- Turns a toothed belt back through 180° at the far end of a shuttle lane.
- Belt: T5, 16 mm wide, teeth inward, their tips 1.7 mm inside the pitch line. The two runs must be 63.7 mm apart at the pitch line.
- Bearings: two 6001, 12 x 28 x 8 mm, stacked on a fixed upright shaft. The idler has to rest on them by its own weight.
- The belt's middle is 0.5 mm below the middle of the bearing pair.
- Pull: up to 430 N, always from one side, at 300 rpm.
- Room: 41 mm from the axis to the nearest wall; a cover 14.5 mm above the belt's middle.
- Enclosed and dry; quantity 200 a year.

The belt only has to be turned here, not driven, so a plain tread will do and no teeth are cut. The tips ride on it. Its diameter follows from the runs: 63.7 − 2 × 1.7 = 60.3 mm, made 60.2 mm.

Flanges of 66 mm, 18 mm apart, keep the 16 mm belt on with 1 mm a side. The whole is 21 mm high.

The outer rings turn under a pull from one side and would creep in a loose seat. The bore is therefore 27.98 mm, a light press. At the top it narrows to 25 mm in a 2 mm lip, which rests on the upper outer ring and carries the idler's weight.

It is turned from aluminium 6061, with bearing seat and tread cut in one chucking so that they run true to each other. Some 16 mm of solid metal lies between them, plenty for 430 N.

CAD program (CadQuery, mm):

```python
"""Idler, drawn upside down: the lip, which is at the top in use, starts on z = 0."""

import cadquery as cq

BEARING_PRESS = 0.02
B6001 = (12, 17.1, 28, 8)
PULLEY_FACE = 18
FLANGE_T = 1.5
IDLER_H = PULLEY_FACE + 2 * FLANGE_T
IDLER_D = 60.2
IDLER_FLANGE = 66
IDLER_LIP = (25, 2)


def flanged_tread(tread, flange):
    """A belt wheel's outside."""
    return [(flange, 0), (flange, FLANGE_T), (tread, FLANGE_T), (tread, IDLER_H - FLANGE_T), (flange, IDLER_H - FLANGE_T), (flange, IDLER_H)]


IDLER_BORE = B6001[2] - BEARING_PRESS
IDLER = [*flanged_tread(IDLER_D, IDLER_FLANGE), (IDLER_BORE + 0.6, IDLER_H), (IDLER_BORE, IDLER_H - 0.3), (IDLER_BORE, IDLER_LIP[1]), IDLER_LIP, (IDLER_LIP[0], 0)]  # it hangs on its lip

result = (
    cq.Workplane("XZ")
    .polyline([(d / 2, z) for d, z in IDLER])
    .close()
    .revolve(360, (0, 0, 0), (0, 1, 0))
)
```
